When a pipette is overfilled, liquid rising into the controller must shut off its own path, while ordinary air at up to 8.3 mL/s must pass freely. The moving valve hangs in a silicone web 1.5 mm thick with a 2.3 mm hole; below the web is a chamber 4.5 mm across and 2.5 mm deep, above it a 5.8 mm bore with an air slot 1.4 mm wide and 0.7 mm deep across the web's top, and the valve needs 1 mm of lift to close against the web's underside. Suction reaches 0.3 bar, the part is steamed at 121 °C and may meet any sample, and 30,000 are needed a year.

The valve is a disc below the web, a thin neck through it and a bead on top that it hangs by. The neck is 2.5 mm long: 1.5 mm of web and 1 mm of lift.

The 3.6 mm disc overlaps the hole by 0.65 mm and leaves 5.7 mm² beside it. At 8.3 mL/s air is fastest in the slot: 4.2 m/s through 2 mm². Its 11 Pa on the disc is 0.11 mN, below the valve's 0.5 mN weight, so air doesn't lift it. Water passes the disc at 1.4 m/s, pushes with 10 mN and does. That holds at full flow only: the push falls with the square of the flow, and below about 1.3 mL/s it is less than the 0.26 mN that the valve still weighs in water. Liquid drawn in so slowly can pass the valve. The hydrophobic 0.2 µm filter above then has to stop it; it holds water back, but alcohol wets it and can get through, so slow filling with alcohol must be watched. The valve as drawn thus misses its need at slow flow, and must be turned from polypropylene instead, to the same shape. At 0.9 g/cm³ it weighs 0.2 mN, still above the air's 0.11 mN, and in water it floats up and shuts at any flow once its bead is under. In alcohol it still sinks, but with only 0.024 mN, against a push of 8 mN at full flow, so it shuts from about 0.5 mL/s; slower filling with alcohol must still be watched. Polypropylene stands the steam too, and solvents that swell it, such as toluene and chloroform, also swell the silicone web.

The 1.4 mm neck leaves an open ring in the 2.3 mm hole. The 3 mm bead tapers to 1.2 mm, so it can be pushed through the soft web but doesn't drop back.

PTFE stands steam and nearly all samples. It can't be injection moulded like ordinary plastics, so this small round part is turned from rod.

CAD program (build123d, mm):

```python
"""Check valve."""

from build123d import *

WEB = 1.5
LIFT = 1
POPPET_D, POPPET_T, POPPET_NECK, BEAD_D, BEAD_L = 3.6, 1, 1.4, 3, 1.9


def turned(*profile, about=Axis.Z):
    """A profile of (radius, height) about Z, or of (length, radius) about X."""
    with BuildPart() as part:
        with BuildSketch(Plane.XZ if about == Axis.Z else Plane.XY):
            Polygon(*profile, align=None)
        revolve(axis=about)
    return part.part


face, disc, neck, bead = -WEB - LIFT, POPPET_D / 2, POPPET_NECK / 2, BEAD_D / 2
with BuildPart() as valve:
    add(turned((0, face - POPPET_T), (disc, face - POPPET_T), (disc, face), (neck, face), (neck, 0), (bead, 0), (bead, 0.4), (bead - 0.6 * (BEAD_L - 0.4), BEAD_L), (0, BEAD_L)))

result = valve.part
```
